A small air cylinder turns a robot's tool plate through a crank, and this link connects the cylinder's crosshead to it. Taking the crosshead's pin as datum, the crank pin lies 70 mm away; both are hardened steel, 6 mm across. The link works in slots 5.2 mm wide at both ends. At one end of the motion its centre line passes 10.2 mm from the axis of an 8 mm pivot pin, which it must not touch. It carries up to 416 N, pulling and pushing by turns, leans up to 15° at the crosshead, and swings through 90° about the crank pin. Stops at both ends of the swing set the plate's angles, and the piston stays at least 6 mm clear of its cylinder's ends. Joints are greased and see plastic dust. One goes into each robot, so 400 a year.

The pivot pin decides the width. From a centre line 10.2 mm away, a 4 mm pin radius leaves 6.2 mm for half the link. I make it 11 mm wide, which clears the pin by 0.7 mm and leaves 2.5 mm of wall round each eye. That lets the link stay straight.

Sheet of 4.76 mm fits the 5.2 mm slots with room for grease. Stress is low: through an eye, 416 / ((11 - 6.03) x 4.76) = 18 MPa. Pressure on the pins is 416 / (6 x 4.76) = 15 MPa.

For the flat outline, laser cutting is enough. The laser leaves the eyes out, because a cut edge is too rough for a bearing and, in C45, hard enough to blunt a reamer. They are drilled and reamed together in a jig to 6.03 mm after plating, since nickel in the bores would take up to 0.02 mm of their 0.03 mm of play; there the grease keeps rust away. The 70 mm between them may be 0.1 mm out either way: the stops set the tool's angle, and the link's length only shifts the piston, which has 6 mm to spare. C45 resists wear in the eyes better than mild steel, and nickel plating keeps rust away.

CAD program (FreeCAD, mm):

```python
"""Flip link."""

import FreeCAD as App
import Part
from FreeCAD import Vector

THICK = 4.76
PIN_PLAY = 0.03
LINK_L = 70
LINK_PIN = 6
EYE_WALL = 2.5

length = LINK_L
pin = LINK_PIN

wide = pin + 2 * EYE_WALL
r = wide / 2
z = -THICK / 2

outline = Part.Wire([
    Part.LineSegment(Vector(0, -r, z), Vector(length, -r, z)).toShape(),
    Part.Arc(Vector(length, -r, z), Vector(length + r, 0, z), Vector(length, r, z)).toShape(),
    Part.LineSegment(Vector(length, r, z), Vector(0, r, z)).toShape(),
    Part.Arc(Vector(0, r, z), Vector(-r, 0, z), Vector(0, -r, z)).toShape(),
])
link = Part.Face(outline).extrude(Vector(0, 0, THICK))

for x in (0, length):
    link = link.cut(Part.makeCylinder((pin + PIN_PLAY) / 2, THICK, Vector(x, 0, z)))

result = link
Part.show(result)
```
